This is the underside of a centrifuge's hollow lid: it closes the chamber and lets cooling air in. Sizes are with the lid shut, from the rotor axis (x rearward) and the bench.

- Seal: a soft lip, free edge 276 across at z 201.2, to be pressed down 2 to 3 mm all round; about 60 N in total.
- Housing deck, under the lid: z 191 at the rear, curving up to 210.5 at x -170. A recess round the seal, its floor at z 193.5 or lower, slopes up at the front to meet the deck at x -163.
- Lid skin: boss faces for 2.9 tapping screws at (-141, ±78) z 214.7, (-78, ±135) z 206.5, (82, ±133) z 201.1, (137, ±76) z 201.
- Sight glass: 38 across; its 44 mm flange rests at z 227.
- Striker: an 11 x 2 blade passes down at x -164.5 to -153.5, y 0.
- Hinge cheeks: behind x 144.5, within y ±65.
- Tubes reach z 194 within radius 65; keep 15 clear.
- Air: 300 mm² or more, from outside the seal to the middle.
- Wiped with ethanol; 3,000 a year.

The seal needs a continuous face and the lid a light one, so this is a 2.5 mm injection-moulded shell in ABS V0.

Its middle is a shallow dome, 220 high at the centre and about 215 over the tubes, which leaves 21 mm. Where the dome meets the lip it lies at 198.8 and bends the lip down by 2.4.

All eight screws stand outside the seal, so none pierces the chamber. Their heads sink into 6.4 mm pockets, deep enough for covers.

Air enters by twelve slots, 2.6 wide, also outside the seal, with about 780 mm² in all. It crosses the hollow lid to the sight glass. The glass stands on a collar cut through by two crossed channels 22 wide, which leaves four short posts with gaps 4.6 high between them, roughly 400 mm².

The striker's slot has 0.7 mm of room on every side, and the rear edge is cut away round the hinge cheeks.

The part in build123d (millimetres):

```python
"""Lid liner."""

from functools import cache
from math import comb, cos, pi, sin
from build123d import *

LID_WALL = 2.5
DECK = 191
BULGE = 0.05
LID = ((188, 0, 171, 163, 153, 5.4, 6.2), (218, 1.2, 170, 162, 152, 5.4, 6.2), (222, 0, 163, 147, 151, 4.6, 5),
       (229, 0, 128, 50, 127, 4, 4), (232.5, 0, 95, -35, 35, 2.5, 2.5))  # control rows of the lid skin's outside
BAND = [(-174, 200), (-172, 216), (-162, 227), (-130, 235), (-70, 238), (0, 236), (60, 232), (120, 226), (147, 221.5), (158, 215), (162, 204), (163.5, 192)]
BAND_FRONT, BAND_REAR = 82, 69
LINER_GAP = 4.5
DISH_TOP = 220
DISH_R = 459
LID_SCREWS = [(x, s * y) for x, y in ((-141, 78), (-78, 135), (82, 133), (137, 76)) for s in (-1, 1)]
LID_SLOTS = [(97, 116, 134), (105.5, 109, 133), (114, 99, 130), (122.5, 89, 125), (131, 90, 118), (139.5, 93, 109)]
GLASS_R, GLASS_Z = 19, 227
HINGE_X = 153.5
BLOCK_HALF = 59
CHEEK = 5.5
LOCK = Plane((-156.5, 0, 150), x_dir=(0, -1, 0), z_dir=(-1, 0, 0))
HOOK_LIFT = 1.5
HOOK_T = 3
STRIKER_X = LOCK.origin.X - HOOK_LIFT - HOOK_T / 2
BLADE_FRONT, BLADE_REAR = STRIKER_X - 5, STRIKER_X + 6
CUT, KEEP = Mode.SUBTRACT, Mode.INTERSECT


def deck(x):
    """How far the housing's deck, under the lid, rises toward the front at x."""
    return 19.5 * ((170 - x) / 340) ** 4


def outline(points):
    """A face through corners (x, y), or (x, y, radius) where one is rounded."""
    with BuildSketch() as s:
        Polygon(*[p[:2] for p in points], align=None)
        for x, y, r in (p for p in points if len(p) == 3):
            fillet(s.vertices().sort_by_distance((x, y, 0))[0], r)
    return s.face()


def prism(plane, points, start, end):
    return Solid.extrude(plane.offset(start) * outline(points), plane.z_dir * (end - start))


def turned(points):
    return Solid.revolve(Plane.XZ * outline(points), 360, Axis.Z)


def post(at, z0, z1, d0, d1=None):
    return Pos(*at) * turned([(0, z0), (d0 / 2, z0), ((d1 or d0) / 2, z1), (0, z1)])


def block(x0, x1, y0, y1, z0, z1):
    return Pos(min(x0, x1), min(y0, y1), min(z0, z1)) * Solid.make_box(abs(x1 - x0), abs(y1 - y0), abs(z1 - z0))


def wedge(middle, half0, z0, half1, z1):
    """Corners of a drafted rib's or slot's section."""
    return [(middle - half0, z0), (middle + half0, z0), (middle + half1, z1), (middle - half1, z1)]


def ring(row, bow):
    z, share, front, rear, half, n_front, n_rear = row
    for k in range(48):
        c, s = cos(k * pi / 24), sin(k * pi / 24)
        n = n_front if c > 0 else n_rear
        u, v = (-w * (abs(c) ** n + abs(s) ** n) ** (-1 / n) for w in (c, s))
        x = (rear - front) / 2 + (rear + front) / 2 * u * (1 - BULGE * v * v)
        yield Vector(x, half * v * (1 - BULGE * u * u), z + share * bow(x))


def blend(rows, count=14):
    """Rows on the Bezier curve that the control rows span."""
    n = len(rows) - 1
    weights = [[comb(n, k) * (i / count) ** k * (1 - i / count) ** (n - k) for k in range(n + 1)] for i in range(count + 1)]
    return tuple(tuple(sum(w * v for w, v in zip(each, column)) for column in zip(*rows)) for each in weights)


@cache
def hull(rows, bow, wall=0):
    """The smooth body through the rows, or the room that lies a wall inside it."""
    rings, wires = [list(ring(row, bow)) for row in rows], []
    for i, points in enumerate(rings):
        low, high = rings[max(i - 1, 0)], rings[min(i + 1, len(rings) - 1)]
        out = [(points[(k + 1) % 48] - points[k - 1]).cross(high[k] - low[k]).normalized() for k in range(48)]
        if i in (0, len(rings) - 1):
            level = round(out[12].Z)
            out = [Vector(n.X * (1 - abs(level) / 2), n.Y * (1 - abs(level) / 2), level) for n in out]
        wires.append(Wire([Edge.make_spline([p - n * wall for p, n in zip(points, out)], periodic=True, parameters=list(range(49)))]))
    return Solid.make_loft(wires)


def above(z, bow):
    """All that lies over the deck's curve, set at the height z."""
    with BuildPart() as p:
        with BuildSketch(Plane.XZ.offset(-300)):
            with BuildLine():
                curve = Spline([(x, z + bow(x)) for x in range(-300, 301, 25)])
                Polyline(curve @ 1, (300, 400), (-300, 400), curve @ 0)
            make_face()
        extrude(amount=600)
    return p.part


@cache
def lid_body(wall=0):
    """The lid skin's outside with its raised band, or the room that lies a wall inside it."""
    with BuildPart() as p:
        with BuildSketch(Plane.XZ.offset(-100)):
            with BuildLine():
                crown = Spline(BAND, mode=Mode.PRIVATE)
                curve = Spline([Vector(q) + crown.tangent_at(Vector(q)).rotate(Axis.Z, -90) * wall for q in BAND])
                Line(curve @ 1, curve @ 0)
            make_face()
        extrude(amount=200)
        add(prism(Plane.XY, [(x, s * (y - wall)) for x, y, s in ((-180, BAND_FRONT, -1), (180, BAND_REAR, -1), (180, BAND_REAR, 1), (-180, BAND_FRONT, 1))], 190, 250), mode=KEEP)
        fillet(p.edges().filter_by(lambda e: e.length > 300).sort_by(Axis.Z)[-2:], 9 - wall)
        add(hull(blend(LID), deck, wall))
    return p.part


def lid_screw_seat(x):
    return DECK + deck(x) + LINER_GAP + 3.5


def over_liner(depth):
    """All that lies over the liner's face, or over a level at some depth in it."""
    with BuildPart() as p:
        add(above(DECK + LINER_GAP + depth, deck))
        add(post((0, 0), 192 + 1.3 * depth, 217 + 1.3 * depth, 280, 340))
        with BuildSketch(Plane.XZ):
            with Locations((0, DISH_TOP - DISH_R)):
                Circle(DISH_R + depth)
            Polygon((0, 180), (160, 180), (160, 230), (0, 230), align=None, mode=KEEP)
        revolve(mode=CUT)
    return p.part


with BuildPart() as p:
    add(lid_body(LID_WALL + 0.5))
    add(over_liner(LID_WALL), mode=CUT)
    seats = [(at, lid_screw_seat(at[0])) for at in LID_SCREWS]
    add([post(at, z - 9, z + 2, 10.4) for at, z in seats])
    add(over_liner(0), mode=KEEP)
    add([post(at, z - 8, z, 6.4) + post(at, z, z + 3, 3.2) for at, z in seats], mode=CUT)
    add(post((0, 0), DISH_TOP + 1, GLASS_Z, 2 * GLASS_R + 2.4, 2 * GLASS_R + 2))
    add(post((0, 0), DISH_TOP - 2, GLASS_Z, 2 * GLASS_R - 3.4, 2 * GLASS_R - 3), mode=CUT)
    air_way = prism(Plane.YZ, wedge(0, 11, DISH_TOP + 2.4, 11.2, GLASS_Z + 1), -25, 25)  # from the slots to the rotor's eye
    add([air_way, Rot(Z=90) * air_way], mode=CUT)
    with BuildSketch(Plane.XY.offset(DECK)):
        for x, start, end in LID_SLOTS:
            with Locations((x, (start + end) / 2), (x, -(start + end) / 2)):
                SlotOverall(end - start, 2.6, rotation=90)
    extrude(amount=12, mode=CUT)
    add(block(HINGE_X - 10.5, 180, -BLOCK_HALF - CHEEK - 1, BLOCK_HALF + CHEEK + 1, 180, 220), mode=CUT)
    add(block(BLADE_FRONT - 0.7, BLADE_REAR + 0.7, -1.7, 1.7, 190, 220), mode=CUT)

result = p.part
```
